- Closes one end of the upright slide's carriage on a hand-set needle positioner. It keeps two ball retainers and a loose gib inside.
- Distances run out from the body's front face and sideways from the rail's middle.
- Carriage end: 38.1 mm wide, from 0.4 to 14.7 mm out. It has two M2.5 threads, 5.5 mm deep, 12.7 mm to each side and 12 mm out.
- Rail passing through: 19.05 mm wide, 8 mm high. Steel rods stand 0.2 mm proud of its flanks. The carriage travels 6.35 mm and nothing may rub.
- Retainers: upright strips, 10.3 to 10.8 mm to each side. The gib lies 13.3 to 14.8 mm to one side.
- Load: the weight of these loose pieces, under 0.1 N.
- It must come off for regreasing with the carriage left on its rail.
- Room air, wiped with isopropanol.
- 1,000 a year, two per unit.

Only a few grams rest on this plate, so 0.5 mm DC01 steel sheet is enough. It is flat, and laser cutting needs no tool at 1,000 a year. Blackening slows rust.

The outline has the width and height of the carriage's end. The opening is 19.85 mm wide and reaches 8.4 mm from the body's face. That leaves 0.4 mm to the rail and about 0.2 mm to the proud rods. Its side edges lie 9.9 mm from the middle and the retainers begin at 10.3 mm, so the plate catches them over their whole thickness. The gib lies further out and is caught too.

The opening runs out on the body's side. The plate therefore slips on and off from the front, and the carriage stays on its rail.

Two 2.9 mm holes take M2.5 button-head screws. They give 0.2 mm of play each way, so the fitter centres the opening on the rail before tightening.

The part in build123d (millimetres):

```python
"""Z end plate."""

from build123d import *

ON_LINE = (Align.CENTER, Align.MIN)
CLEAR = {2.5: 2.9, 3: 3.4}
END_THREAD = 2.5
RAIL_H = 8
DECK_GAP = 0.4
END_PLATE_T, END_PLATE_PLAY = 0.5, 0.4
RAIL_W = 1 * IN
SADDLE_END_SCREW_Y, SADDLE_END_SCREW_H = 22, 7.5
BODY_W = 1.5 * IN
BODY_END_SCREW_X, BODY_END_SCREW_H = 15.5, 11
Z_RAIL_W = 0.75 * IN
CARRIAGE_T = 9 / 16 * IN
CARRIAGE_END_SCREW_Y, CARRIAGE_END_SCREW_H = IN / 2, 12
WIDTH = {"X": RAIL_W, "Y": RAIL_W, "Z": Z_RAIL_W}  # of the rails
END_SCREW_AT = {"X": (SADDLE_END_SCREW_Y, SADDLE_END_SCREW_H), "Y": (BODY_END_SCREW_X, BODY_END_SCREW_H), "Z": (CARRIAGE_END_SCREW_Y, CARRIAGE_END_SCREW_H)}
axis = "Z"
width = BODY_W
height = CARRIAGE_T
corners = ()

screw_side, screw_height = END_SCREW_AT[axis]
with BuildPart() as plate:
    with BuildSketch() as outline:
        with Locations((0, DECK_GAP)):
            Rectangle(width, height, align=ON_LINE)
        for end, size in zip((0, -1), corners):
            chamfer(outline.vertices().group_by(Axis.Y)[-1].sort_by(Axis.X)[end], size)
        Rectangle(WIDTH[axis] + 2 * END_PLATE_PLAY, RAIL_H + END_PLATE_PLAY, align=ON_LINE, mode=Mode.SUBTRACT)
        with Locations((-screw_side, screw_height), (screw_side, screw_height)):
            Circle(CLEAR[END_THREAD] / 2, mode=Mode.SUBTRACT)
    extrude(amount=END_PLATE_T / 2, both=True)

result = plate.part
```
